Inside a robot's wrist joint, one hollow part turns with the motor and links it to reducer, brake and encoder. Datum: end face of the reducer's input stub, x towards the brake.

- Reducer stub: 25 mm across, 10 mm exposed, with four radial M3 threads at x = −4.8.
- Rotor ring: 33 mm bore, bonded, x = 1 to 15.
- Ball bearing: 25 × 37 × 7 mm, front face at x = 18.5.
- Brake disc: 24.1 mm bore with two flats 22.5 mm apart, x = 32 to 36; it slides axially.
- Encoder disc: 22 mm bore, x = 44 to 48, slides on last.
- A 16 mm tube passes through the middle at another speed and must not touch.
- 3,000 rpm; brake torque 0.8 N m.
- Clean and dry inside.
- 3,000 a year.

Five partners share one axis at 3,000 rpm, so their seats must be true to each other. The shaft is turned from C45 and ground on its seats; steel keeps a 25 mm bearing seat true through fitting and removal.

Outside, the diameter only falls towards the brake: 35, 33, 28.6, 25, 24 and 22 mm. Rotor, bearing, brake disc and encoder disc therefore slide on from that end, each without scraping a later seat. The 35 mm hub stops the rotor and the 28.6 mm collar stops the bearing.

The hub slips over the reducer's stub with a 5 mm wall, enough to sink four M3 countersunk screws. The brake's 0.8 N m loads each with only 16 N.

An 18 mm bore leaves 1 mm round the cable tube. Two flats, 22.4 mm apart, drive the brake disc and let it slide. The wall is 2.2 mm there and 2 mm under the encoder disc, which is ample for this torque.

CAD program (CadQuery, mm):

```python
"""Small motor shaft. It lies along z: the brief's x = 0, the end face of the reducer's stub, is at z = 51, and x runs toward +z."""

import math
import cadquery as cq

gear_end, stub = 41, 25
stack, rotor_bore = 10, 33
hub, journal, shaft_bore = 35, 25, 18
sleeve = 72
brake_h = 15
ROTOR_PLAY = 0.03
PRESS_FIT = 0.012
LEAD_IN = 0.5
STUB = 10
HUB_SCREWS = 4
HUB_SCREW_AT = 5.2
PILOT = 2.5
PLATE_T = 9
BEARING_W = 7
stack_start = gear_end + STUB + 3
plate_top = sleeve + PLATE_T
brake_top = plate_top + brake_h
disc_seat, shaft_end = brake_top - 2, brake_top + 3
SCREW_CLEAR, SCREW_SINK = 3.4, 2.24 * 3

BRAKE_SEAT, BRAKE_FLATS, ENCODER_SEAT = 1, 2.6, 3  # under the journal's diameter

front, rotor, seat, bearing = gear_end + 1, stack_start - 2, (rotor_bore - ROTOR_PLAY) / 2, sleeve - PILOT
drum = rotor + min(stack + 4, 18)
bearing_r = (journal + PRESS_FIT) / 2
brake_r = (journal - BRAKE_SEAT) / 2
encoder_r = (journal - ENCODER_SEAT) / 2

shaft = (
    cq.Workplane("XZ")
    .polyline([
        (stub / 2, front + 0.4),
        (stub / 2 + 0.4, front),
        (hub / 2, front),
        (hub / 2, rotor),
        (seat, rotor),
        (seat, drum - LEAD_IN),
        (seat - LEAD_IN, drum),
        (journal / 2 + 1.8, drum),
        (journal / 2 + 1.8, bearing),
        (bearing_r, bearing),
        (bearing_r, bearing + BEARING_W + 1),
        (brake_r, bearing + BEARING_W + 2.5),
        (brake_r, disc_seat),
        (encoder_r, disc_seat),
        (encoder_r, shaft_end - 0.3),
        (encoder_r - 0.3, shaft_end),
        (shaft_bore / 2, shaft_end),
        (shaft_bore / 2, gear_end + STUB),
        (stub / 2, gear_end + STUB),
    ])
    .close()
    .revolve(360, (0, 0, 0), (0, 1, 0))
)

# flats that drive the brake's disc
flat_x = (journal - BRAKE_FLATS) / 2 + 5 / 2
flats = (
    cq.Workplane("XY", origin=(0, 0, plate_top))
    .pushPoints([(flat_x, 0), (-flat_x, 0)])
    .box(5, journal, brake_h + 2, centered=(True, True, False))
)
shaft = shaft.cut(flats)

# countersunk hub screws
for k in range(HUB_SCREWS):
    a = math.radians(45 + k * 360 / HUB_SCREWS)
    outward = cq.Vector(math.cos(a), math.sin(a), 0)
    place = cq.Plane(
        origin=outward * (hub / 2) + cq.Vector(0, 0, gear_end + HUB_SCREW_AT),
        xDir=(0, 0, 1),
        normal=outward,
    )
    shaft = (
        shaft.copyWorkplane(cq.Workplane(place))
        .pushPoints([(0, 0)])
        .cskHole(SCREW_CLEAR, SCREW_SINK, 90, depth=(hub - stub) / 2 + 1)
    )

result = shaft
```
